- A tracked robot's drive wheel overhangs its 3 mm side web. This part lies on the web's outer face and passes the wheel's bending moment to the frame.
- Datum: the wheel's axis; x forward, z up.
- Bearing housing: a 46 mm spigot passes through on the axis, with four M6 screws on a 76 mm circle at 45 degrees.
- Cross member: two M6 screws from inside, at x -79, z ±18. The belt runs 43 mm outside the web and covers their far ends.
- Tie rod: M8 at x 65, z 0. Motor guard: M5 at x 65, z 22.7.
- Load: belt pull of 520 N, 88 mm outside the web.
- Room: spacers 16 mm across stand at x -115, z 30; plastic cheeks begin at x 93.
- Outdoors and wet; 600 a year.

The load is a moment, 520 N × 88 mm = 46 N m, that tries to turn the wheel out of line. The plate is a short beam, held 79 behind the axis and 65 ahead of it.

The larger share of the moment is 46 × 79 / 144 = 25 N m. The weakest section is at the bore, where 88 of height less a 46.5 hole leaves 41.5. In 6.35 sheet that gives 25,100 / 279 = 90 MPa, against a yield of about 190 for 5052-H32.

It is a flat laser-cut blank, anodised against the wet. Its height tapers to 62 at the rear and 70 at the front, since the moment falls toward the fixings. The two cross-member holes are 8.7, for pressed-in M6 nuts, because a spanner is hard to get in behind the belt. It runs from x -91 to 77, clear of the spacers and cheeks.

The part in FreeCAD (millimetres):

```python
"""Drive plate. Outside the web; it passes the overhung drive wheel's moment to the cross member behind and the tie rod ahead. Drawn flat, x forward and y up, from the ground under the robot's middle; the wheel's axis is at x 305, y 94.3."""

import math
import FreeCAD as App
import Part
from FreeCAD import Vector

BOTH = (1, -1)
HEAVY = 6.35
CLEAR = {4: 4.5, 5: 5.5, 6: 6.6, 8: 9, 16: 16.4}
CLINCH_HOLE = {5: 6.4, 6: 8.7}
BELT_PITCH, BELT_TEETH, WHEEL_TEETH = 10, 168, 46
BELT_BACK, CORD_OFFSET = 2, 0.93
PITCH_R = WHEEL_TEETH * BELT_PITCH / (2 * math.pi)
WHEEL_R = PITCH_R - CORD_OFFSET
WHEEL_X = (BELT_TEETH - WHEEL_TEETH) * BELT_PITCH / 4
PAD_H = 20
WHEEL_Z = WHEEL_R + BELT_BACK + PAD_H
HOUSING_SPIGOT = 46
DRIVE_PLATE, DRIVE_PLATE_H = (214, 382), 88  # under the housing, from the cross member to the tie rod
GEAR_PCD = 76
CROSS_X = 253
CROSS_BOLT_X = 226
CROSS_BOLT_Z = (WHEEL_Z - 18, WHEEL_Z + 18)
GUARD_BOLT_Z = 117
TIE_ROD_X = 370


def sin(angle):
    return math.sin(math.radians(angle))


def cos(angle):
    return math.cos(math.radians(angle))


def ring_of(pcd, count=4, start=45):
    return [Vector(pcd / 2 * cos(start + 360 * k / count), pcd / 2 * sin(start + 360 * k / count), 0) for k in range(count)]


def outline(*corners):
    """A face through corners (x, y, size); the size rounds that corner."""
    points, ends = [Vector(x, y, 0) for x, y, size in corners], []
    for k, at in enumerate(points):
        size = corners[k][2]
        back, on = (points[k - 1] - at).normalize(), (points[(k + 1) % len(points)] - at).normalize()
        half = math.acos(max(-1, min(1, back.dot(on)))) / 2
        cut = size / math.tan(half)
        crown = at + (back + on).normalize() * (size / math.sin(half) - size)
        ends.append((at + back * cut, crown, at + on * cut))
    edges = []
    for (start, crown, end), following in zip(ends, ends[1:] + ends[:1]):
        edges.append(Part.Arc(start, crown, end).toShape())
        edges.append(Part.LineSegment(end, following[0]).toShape())
    return Part.Face(Part.Wire(edges))


def pierce(places, d, depth=7):
    """Plain holes that reach depth to each side of the places."""
    return [Part.makeCylinder(d / 2, 2 * depth, place - Vector(0, 0, depth)) for place in places]


(back, front), half = DRIVE_PLATE, DRIVE_PLATE_H / 2
edge = [(back, half - 13, 10), (CROSS_X + 10, half, 30), (TIE_ROD_X - 24, half, 30), (front, half - 9, 10)]
plate = outline(*[(x, WHEEL_Z + s * z, r) for s in BOTH for x, z, r in edge[::s]]).extrude(Vector(0, 0, HEAVY))

wheel = Vector(WHEEL_X, WHEEL_Z, 0)
holes = pierce([wheel], HOUSING_SPIGOT + 0.5)
holes += pierce([wheel + hole for hole in ring_of(GEAR_PCD)], CLEAR[6])
holes += pierce([Vector(CROSS_BOLT_X, z, 0) for z in CROSS_BOLT_Z], CLINCH_HOLE[6])
holes += pierce([Vector(TIE_ROD_X, WHEEL_Z, 0)], CLEAR[8])
holes += pierce([Vector(TIE_ROD_X, GUARD_BOLT_Z, 0)], CLEAR[5])

result = plate.cut(holes)
Part.show(result)
```
